- Centres a drone motor's rotor in its two bearings and carries the propeller's pull.
- Datum: top of the upper bearing's inner ring, z = 0, propeller upward.
- Bearings: 15 mm bore, 9 wide, tops at z 0 and -23.5, with a spacer between their inner rings.
- Rotor cap: 16 mm bore from z 0 to 10.5, its top edge chamfered 0.6 mm, then a recess 20.2 mm across up to z 12.5.
- Propeller adapter: sits on the cap at z 12.5 and centres on a 10 mm pilot, 3 high.
- Below: a retainer with an M5 screw clamps both inner rings and the spacer up against the cap, from z -32.5.
- Load: 300 N upward from the cap. Propeller torque does not pass through the shaft.
- 3,700 rpm, open to spray.
- 4,000 a year.

Spray rules out plain steel, and the bearing seats must be hard and true. Stainless 420 can be hardened, so the shaft is turned, hardened where the bearings sit, and ground there.

The journal is 15 mm. Above the bearings it widens to a press seat of 16.05 for the cap's 16 mm bore. The step lets the shaft drop through the cap without scraping its journal, and the two diameters are ground in one holding.

The 20 mm head takes the thrust: 300 N on about 82 mm² of ring is 3.7 MPa. It ends 0.1 mm below the cap's face, so the adapter sits on the cap. The 10 mm pilot stands 3 mm above that face. On the head's flat top, the 0.6 mm fillet at the pilot's foot would rise 0.5 mm above the face too, and hold a sharp-edged adapter off the cap. So a groove 2 mm wide and 0.6 mm deep runs round the pilot, and the fillet in it ends 0.1 mm below the cap's face. The groove lies above the solid shaft, and the head keeps its full thickness where it takes the thrust.

The lower end stops 0.6 mm short of the retainer, so the M5 screw clamps the bearing rings and not the shaft. Its thread is 10 mm deep.

The model, in CadQuery:

```python
"""Shaft, propeller upward. The brief's datum, the top of the upper bearing's inner ring, is at z = 84 here."""

from math import radians, tan
import cadquery as cq

PITCH = {2.5: 0.45, 3: 0.5, 4: 0.7, 5: 0.8}
BEARING_BORE = 15
BEARING_W = 9
BEARING_Z = (51.5, 75)
HUB_Z = BEARING_Z[1] + BEARING_W
SHAFT_SEAT_D = 16.05
SHAFT_SEAT_FILLET = 0.6
SHAFT_HEAD_D = 20
SHAFT_HEAD_T = 2
SHAFT_END_GAP = 0.6
SHAFT_THREAD = 10
ADAPTER_PILOT_D = 10
ADAPTER_PILOT_H = 3
PILOT_GROOVE_W = 2
PILOT_GROOVE_DEPTH = 0.6  # also the radius of the fillet at the pilot's foot
CAP_TOP = 96.5


def tapped(d, depth):
    """A blind tapped hole down from the origin; the core hole goes two pitches deeper."""
    core, end = (d - PITCH[d]) / 2, depth + 2 * PITCH[d]
    return (
        cq.Workplane("XZ")
        .polyline([(0, 0), (d / 2, 0), (d / 2, -depth), (core, -depth), (core, -end), (0, -end - core / tan(radians(59)))])
        .close()
        .revolve(360, (0, 0, 0), (0, 1, 0))
    )


SHAFT_Z0, SHAFT_HEAD_Z, SHAFT_Z1 = BEARING_Z[0] + SHAFT_END_GAP, CAP_TOP - SHAFT_HEAD_T, CAP_TOP + ADAPTER_PILOT_H

journal, seat, head = BEARING_BORE / 2, SHAFT_SEAT_D / 2, SHAFT_HEAD_D / 2
pilot, face = ADAPTER_PILOT_D / 2, CAP_TOP - 0.1
rim, floor = pilot + PILOT_GROOVE_W, face - PILOT_GROOVE_DEPTH

shaft = (
    cq.Workplane("XZ")
    # The shaft (r, z) from its lower end to its head's rim
    .moveTo(0, SHAFT_Z0)
    .lineTo(journal - 0.5, SHAFT_Z0)
    .lineTo(journal, SHAFT_Z0 + 0.5)
    .lineTo(journal, HUB_Z + 0.3)
    .lineTo(seat, HUB_Z + 1.8)
    .lineTo(seat, SHAFT_HEAD_Z - SHAFT_SEAT_FILLET)
    .tangentArcPoint((SHAFT_SEAT_FILLET, SHAFT_SEAT_FILLET))
    .lineTo(head, SHAFT_HEAD_Z)
    .lineTo(head, face)
    # The pilot (r, z), with the groove that keeps the fillet at its foot below the cap's face
    .lineTo(rim, face)
    .lineTo(rim - PILOT_GROOVE_DEPTH, floor)
    .lineTo(pilot + PILOT_GROOVE_DEPTH, floor)
    .tangentArcPoint((-PILOT_GROOVE_DEPTH, PILOT_GROOVE_DEPTH))
    .lineTo(pilot, SHAFT_Z1 - 0.5)
    .lineTo(pilot - 0.5, SHAFT_Z1)
    .lineTo(0, SHAFT_Z1)
    .close()
    .revolve(360, (0, 0, 0), (0, 1, 0))
    .cut(tapped(5, SHAFT_THREAD).rotate((0, 0, 0), (1, 0, 0), 180).translate((0, 0, SHAFT_Z0)))
)

result = shaft
```
